Three flexible motor leads cross from a drone's lift motor into its speed controller. The crossing needs a seal that also keeps the leads off the metal edges.

- Datum: the controller's end face. The motor's round side, 138 mm in diameter, stands 4 mm from it at the nearest point.
- Both walls have three 7 mm holes in line, 9.5 mm apart. The controller's wall is 2.5 mm thick and the motor's 3 mm.
- Leads: 5 mm outside.
- It goes on before motor and controller are brought together.
- Rain, wash water, fertiliser, motor warmth and steady vibration.
- 1,200 a year.

One piece for all three leads is quicker to fit than three, and it cannot lose a member in the gap. It is pressed in EPDM, which stands weather, warmth and fertiliser.

A flat pad, 4 mm thick, fills the space between the two housings at its middle. Toward its ends the round motor falls away by up to 1.5 mm, and there the tubes alone seal. The pad is 10 mm wide, so it covers each 7 mm hole by 1.5 mm all round.

Three tubes run through the pad. They reach 2.5 mm back through the controller's wall, and forward to 5 mm past the motor's nearest point, 11.5 mm overall. At 7.08 mm they are a light press in their holes. Their 4.8 mm bores grip the 5 mm leads, so water finds no path along either surface.

The outer two tubes set the forward reach. The motor's wall has fallen away by 0.7 mm there, so with a reach of 3.5 mm they would enter it by only 2.8 mm, and on their outer sides they would end 0.8 mm short of the hole's inner edge. That would leave bare metal beside a lead that vibrates. With 5 mm they stand at least 0.7 mm past the edge all round.

CAD program (CadQuery, mm):

```python
"""Phase grommet. Fills the gap between controller and motor along z, seals the holes in both, and leads the winding's three flexible ends through them."""

import cadquery as cq

ESC_X = (-205, -73)
ESC_WALL = 2.5
PHASE_PITCH = 9.5
PHASE_HOLE = 7
PHASE_D = 5
MOTOR_D = 138

PHASE_GAP = -MOTOR_D / 2 - ESC_X[1]
LENGTH = ESC_WALL + PHASE_GAP + 5

places = cq.Workplane("XY", origin=(0, 0, -ESC_WALL)).pushPoints(
    [(0, y) for y in (-PHASE_PITCH, 0, PHASE_PITCH)]
)
rods = places.circle((PHASE_HOLE + 0.08) / 2).extrude(LENGTH)  # the outer two also pass the round wall's inner edge
bores = places.circle((PHASE_D - 0.2) / 2).extrude(LENGTH)

result = (
    cq.Workplane("XY")
    .slot2D(2 * PHASE_PITCH + PHASE_HOLE + 3, PHASE_HOLE + 3, 90)
    .extrude(PHASE_GAP)
    .union(rods)
    .cut(bores)
)
```
